The back pad of a leg press slides fore and aft on a stem, which passes on the user's push of 2,600 N. Design the stem.

Datum: the middle of the post that carries its guide, along the guide's axis. The guide is a lined square bore of 38.8 mm, from 75 mm ahead of the datum to 132 behind. A 10 mm spring pin enters from the side, 48 mm ahead. The pad's steel plate is welded to the stem's front end, tilted back 10° from square, and sits just ahead of the guide when the pad is fully back.

The pad must move at least 300 mm forward, in steps of 40 or less, with at least 60 mm of stem still guided. An M4 screw under the tail, with a 7 mm head, will run in a channel that ends 25 mm ahead of the datum. It must stop the stem just after the last step. 1,500 a year.

A 38.1 mm square precision tube fits the bore with 0.7 mm of play. Its wall is 3 mm, in S355, because the pin bears on one wall: 2,600 / (10 × 3) = 87 MPa.

Nine 10.5 mm holes at a pitch of 38.1 give 305 mm of travel. They are drilled straight through in a jig, and the first lies at the pin when the pad is fully back.

The stem runs from 82 mm ahead of the datum to 303 behind. At the ninth hole about 70 mm is still in the guide. That is short, so a heavy push low on the pad may bed in the tube's end there; it needs a proof test.

The front end is mitred by 10° for the plate. The M4 hole is 18 mm from the tail, which stops the stem 2 mm past the last hole, so the pin cannot latch behind its end.

CAD program (FreeCAD, mm):

```python
"""Stem."""

from math import radians, tan

import FreeCAD as App
import Part
from FreeCAD import Vector

HEAVY_WALL = 3
RECLINE = 13
BACK_TILT = 23
STEM_W, STEM_R, STEM_FROM, STEM_TO, STEM_PITCH, STEM_HOLES = 38.1, 5, -82, 303, 38.1, 9
CATCH_X = STEM_TO - 18
CATCH_D = 4
PIN_X = -48
PIN_HOLE = 10.5


def bar(w, r):
    """A square bar along x with rounded corners, overlong at the mitred end."""
    box = Part.makeBox(STEM_TO - STEM_FROM + 10, w, w, Vector(STEM_FROM - 10, -w / 2, -w / 2))
    return box.makeFillet(r, [e for e in box.Edges if e.Length > w + 1])


def cross_holes(d, *places):
    """Holes along y through the part, at (x, z)."""
    return [
        Part.makeCylinder(d / 2, 2 * STEM_W, Vector(x, -STEM_W, z), Vector(0, 1, 0))
        for x, z in places
    ]


# The waste beyond the mitre against the back
lean = STEM_W * tan(radians(BACK_TILT - RECLINE))
mitre = Part.Face(Part.makePolygon([
    Vector(STEM_FROM - lean, -STEM_W, -STEM_W),
    Vector(STEM_FROM + lean, -STEM_W, STEM_W),
    Vector(STEM_FROM - 20, -STEM_W, STEM_W),
    Vector(STEM_FROM - 20, -STEM_W, -STEM_W),
    Vector(STEM_FROM - lean, -STEM_W, -STEM_W),
])).extrude(Vector(0, 2 * STEM_W, 0))

# The catch hole goes through the lower wall only
catch = Part.makeCylinder(CATCH_D / 2, STEM_W, Vector(CATCH_X, 0, -STEM_W))

stem = (
    bar(STEM_W, STEM_R)
    .cut(bar(STEM_W - 2 * HEAVY_WALL, STEM_R - HEAVY_WALL))
    .cut(mitre)
    .cut(cross_holes(PIN_HOLE, *[(PIN_X + i * STEM_PITCH, 0) for i in range(STEM_HOLES)]))
    .cut(catch)
)

result = stem
Part.show(result)
```
